Between the two friction faces of a spring-applied motor brake turns a disc that carries a bonded facing ring, 76 x 52 x 2 mm, on each side, and passes 8.6 N m to the shaft. It slides on a hub with 22 involute teeth of module 1.5 and 20 degrees, 36 mm over the tips and cut with 0.15 mm of backlash, and runs at about 1,370 rpm when the brake is open. Three sleeves with 12 mm hexagon heads stand round it on a 92 mm circle. The plan is for 4,000 discs a year.

The disc only has to back two facings and carry their torque to the hub, so a flat plate is enough. It is laser-cut from 3 mm C45, and the teeth are broached afterwards, because they slide on the hub and need smooth flanks.

Its teeth reach in to a 30.9 mm circle and so overlap the hub's by 2.5 mm. The torque puts 8.6 N m / 16.5 mm = 521 N on them. Over 22 teeth, 3 mm thick, that is about 3 N/mm² if they share it evenly.

The outside is 76 mm, like the facings, so they are backed right to the edge. The corners of the sleeves' heads come in to a radius of 39.1 mm at most, which leaves 1 mm. Each facing has 2,400 mm² to bond on and passes 4.3 N m / 32 mm = 134 N, so the glue sees less than 0.1 N/mm².

The model, in CadQuery:

```python
"""Brake disc."""

from math import acos, cos, degrees, pi, radians, sin, tan
import cadquery as cq

FLANK = 20
DISC_D = 76
CARRIER_T = 3
SPLINE_MODULE = 1.5
SPLINE_TEETH = 22


def polar(radius, angle):
    return radius * cos(radians(angle)), radius * sin(radians(angle))


def gear_profile(workplane, module, teeth, tip=1, root=1.25):
    """Draw the closed involute outline of a gear with a gap on +x."""
    pitch_r = module * teeth / 2
    pressure = radians(FLANK)
    base_r, root_r, tip_r = pitch_r * cos(pressure), pitch_r - root * module, pitch_r + tip * module
    flank_r = max(base_r, root_r + 0.1)

    def half_gap(radius):
        roll = acos(min(1, base_r / radius))
        return degrees(pi / 2 / teeth + tan(roll) - roll - tan(pressure) + pressure)

    pitch = 360 / teeth
    profile = workplane.moveTo(*polar(tip_r, -half_gap(tip_r)))
    for k in range(teeth):
        down = [polar(r, k * pitch - half_gap(r)) for r in (pitch_r, flank_r, root_r)]
        up = [polar(r, k * pitch + half_gap(r)) for r in (root_r, flank_r, pitch_r, tip_r)]
        profile = (
            profile.threePointArc(down[0], down[1])
            .lineTo(*down[2])
            .lineTo(*up[0])
            .lineTo(*up[1])
            .threePointArc(up[2], up[3])
            .threePointArc(polar(tip_r, (k + 0.5) * pitch), polar(tip_r, (k + 1) * pitch - half_gap(tip_r)))
        )
    return profile.close()


disc = cq.Workplane("XY").circle(DISC_D / 2)
disc = gear_profile(disc, SPLINE_MODULE, SPLINE_TEETH, tip=1.15, root=0.7).extrude(CARRIER_T)

result = disc
```
